Last pinion before the output of a steering servo: it takes the highest tooth load, and play in it shows at the wheels of the car.

Heights start at the bronze washer it runs on. It turns on a fixed, hardened 2 mm m6 pin, under a brass bush at 4.65 mm. It drives a 32-tooth steel gear, module 0.5, 20°, shifted inward by 0.4 modules, with its axis 11 mm away and teeth from -0.15 to 2.55 mm. The reduction is 2.67 to 1. A steel wheel with a 5.0 mm bore is pressed on it between 2.95 and 4.55 mm and drives it.

At stall it passes on 0.3 N·m, with 100 N on the teeth. It reaches 334 rpm, in grease, and reverses all the time. 3,000 a year. Another gear turns 4.7 mm from its axis.

With 100 N on 2.55 mm of shared face, the flanks see about 1,400 MPa. That needs a hard skin on a tough core: 16MnCr5, turned, hobbed and case-hardened.

The ratio gives 12 teeth. They are shifted outward by 0.4 modules, which avoids undercut and thickens their roots. The tips are 7.4 mm across, and the teeth end at 2.95 mm, where they form the shoulder for the wheel.

Above them is a shank 1.65 mm long, ground to 5.02 mm. That is a 0.02 mm press, since a knurl would not bite into a hard steel wheel. The shank stands 0.05 mm above the wheel, so it alone runs against the bush.

The bore is reamed under size and lapped to 2.015 mm after hardening and pressing, because both move it. This leaves about 0.01 mm of play on the pin.

CAD program (build123d, mm):

```python
"""Third pinion."""

import math
from build123d import *

MODULE_4 = 0.5
PINION_4 = 12
PRESSURE_ANGLE, SHIFT = 20, 0.4  # pinions are shifted out and wheels in
WHEEL_3_H = 20.8
PINION_4_H, PINION_TOP_H = 17.85, 22.45
BORE_3 = 5
GROUND_PRESS = 0.02
EDGE, BORE_EDGE = 0.15, 0.1  # chamfers on small turned pieces, and at the mouths of the pinions
RUNNING_BORE = 2.015
UP = (Align.CENTER, Align.CENTER, Align.MIN)


def polar(r, a):
    return r * math.cos(a), r * math.sin(a)


def tip_d(module, teeth, shift):
    return module * (teeth + 2 + 2 * shift)


def toothed(module, teeth, shift, backlash=0):
    """Outline of involute teeth, with a tooth on +x."""
    pressure, pitch = math.radians(PRESSURE_ANGLE), module * teeth / 2
    base, root, top = pitch * math.cos(pressure), pitch + module * (shift - 1.25), tip_d(module, teeth, shift) / 2
    foot = max(base, root + 0.4 * module)  # the involute starts here, above the root's fillet
    involute = lambda a: math.tan(a) - a
    half = lambda r: (module * (math.pi / 2 + 2 * shift * math.tan(pressure)) - backlash) / (2 * pitch) + involute(pressure) - involute(math.acos(base / r))
    flank = [foot + (top - foot) * (k / 4) ** 1.5 for k in range(5)]
    step, edges = 2 * math.pi / teeth, []
    blend = min(0.3 * module / root, 0.8 * (step / 2 - half(foot)))
    for a in (k * step for k in range(teeth)):
        for side in (-1, 1):
            edges.append(Edge.make_spline([Vector(polar(r, a + side * half(r))) for r in flank]))
            edges.append(Edge.make_three_point_arc(*[polar(root + (foot - root) * up, a + side * (half(foot) + blend * out)) for up, out in ((1, 0), (0.35, 0.3), (0, 1))]))
        edges.append(Edge.make_three_point_arc(polar(top, a - half(top)), polar(top, a), polar(top, a + half(top))))
        edges.append(Edge.make_three_point_arc(polar(root, a + half(foot) + blend), polar(root, a + step / 2), polar(root, a + step - half(foot) - blend)))
    return Face(Wire(edges))


def shanked_pinion(module, teeth, face, shank_d, shank_l):
    """Teeth from z = 0, and above them the shank that is pressed into a wheel."""
    with BuildPart() as pinion:
        extrude(toothed(module, teeth, SHIFT), amount=face, dir=(0, 0, 1))
        with Locations((0, 0, face)):
            Cylinder(shank_d / 2, shank_l, align=UP)
        chamfer(pinion.edges().group_by(Axis.Z)[-1], EDGE)
        Cylinder(RUNNING_BORE / 2, face + shank_l, align=UP, mode=Mode.SUBTRACT)
        chamfer(pinion.edges().filter_by(GeomType.CIRCLE).filter_by(lambda e: abs(e.radius - RUNNING_BORE / 2) < 0.001), BORE_EDGE)
    return pinion.part


THIRD_PINION = (MODULE_4, PINION_4, WHEEL_3_H - PINION_4_H, BORE_3 + GROUND_PRESS, PINION_TOP_H - WHEEL_3_H)

result = shanked_pinion(*THIRD_PINION)
```
